- Links an air cylinder's piston rod to the lever that swings a hold-down arm.
- Datum: the pin's axis, with the rod coming from below.
- Rod: thread M20x1.5, 40 mm long. Its shoulder lies 115 mm under the pin, and a 10 mm locknut sits on it.
- Lever: 20 mm plate with a 20 mm hole. Its end is rounded to 21 mm, and it widens evenly to 84 mm at its pivot, 210 mm away.
- The lever stands 44 degrees from the rod with the arm up and 110 degrees with it down. It must not touch the fork's root.
- Pin: 20 mm.
- Load at 6 bar: 3.0 kN push, 2.7 kN pull.
- Press shop, indoors; 120 a year.

What sizes this fork is the lever's swing, since the load is small. It is milled from C45, 44 mm square.

- **Slot:** 20.4 mm wide, so the 20 mm lever has 0.2 mm on each side. At 44 degrees the lever's edge reaches 61.6 mm below the pin where it leaves the fork. The slot is 73 mm deep with 8.5 mm corners, so its straight sides last to 64.5 mm and the lever clears the corners.
- **Thread:** M20x1.5 through the 32 mm root. The locknut takes 10 mm of the rod's thread and the fork 30, so the rod ends 2 mm short of the slot.
- **Cheeks:** 11.8 mm each. Beside the reamed 20 mm hole a 2.7 kN pull gives 2720/(2 × 11.8 × 24) = 5 MPa.

The nose ends 24 mm above the pin with its corners rounded to 12 mm. A round neck, 40 mm across and 10 long, meets the locknut. The fork is painted.

CAD program (build123d, mm):

```python
"""Rod fork. M20x1.5 on the piston rod; the pin is at the origin and the rod comes from -z."""

from math import acos, sin, tan
from build123d import *

LEVER_T = 20
FORK_L, FORK_SIDE, FORK_NOSE, FORK_GAP, FORK_ROOT, FORK_CORNER, FORK_NECK = 105, 44, 24, LEVER_T + 0.4, 32, 8.5, (40, 10)
CUT = Mode.SUBTRACT
RIGHT = (1, 0, 0)
BACK = (0, 1, 0)
UP = (0, 0, 1)


def facing(way, x=0, y=0, z=0):
    """A place whose z axis points along way."""
    return Location(Plane((x, y, z), x_dir=BACK if way[0] else RIGHT, z_dir=way))


def contour(*corners, mode=Mode.ADD):
    """Sketches a closed outline; a corner's third value is its radius."""
    runs = []
    for before, here, after in zip(corners[-1:] + corners[:-1], corners, corners[1:] + corners[:1]):
        p = Vector(here[:2])
        if len(here) == 2:
            runs.append([p])
            continue
        a, b = (Vector(before[:2]) - p).normalized(), (Vector(after[:2]) - p).normalized()
        half, r = acos(a.dot(b)) / 2, here[2]
        runs.append([p + a * r / tan(half), p + (a + b).normalized() * (r / sin(half) - r), p + b * r / tan(half)])
    edges = []
    for run, following in zip(runs, runs[1:] + runs[:1]):
        if len(run) == 3:
            edges.append(Edge.make_three_point_arc(*run))
        if (run[-1] - following[0]).length > 1e-6:
            edges.append(Edge.make_line(run[-1], following[0]))
    add(Face(Wire(edges)), mode=mode)


def bosses(d, places, way, length, mode=Mode.ADD):
    with Locations(*[facing(way, *p) for p in places]):
        Cylinder(d / 2, length, align=(Align.CENTER, Align.CENTER, Align.MIN), mode=mode)


def drill(d, places, way, depth):
    bosses(d, places, way, depth, CUT)


def pierce(d, places):
    """Round holes in a sketch."""
    with Locations(*places):
        Circle(d / 2, mode=CUT)


half, (neck_d, neck) = FORK_SIDE / 2, FORK_NECK
with BuildPart() as fork:
    with BuildSketch(Plane.YZ):
        contour((-half, neck - FORK_L), (half, neck - FORK_L), (half, FORK_NOSE, 12), (-half, FORK_NOSE, 12))
        pierce(20, [(0, 0)])
    extrude(amount=half, both=True)
    bosses(neck_d, [(0, 0, -FORK_L)], UP, neck)
    with BuildSketch(Plane.XZ):
        RectangleRounded(FORK_GAP, 2 * (FORK_L - FORK_ROOT), FORK_CORNER)
    extrude(amount=half, both=True, mode=CUT)
    drill(20, [(0, 0, -FORK_L)], UP, FORK_ROOT + 10)

result = fork.part
```
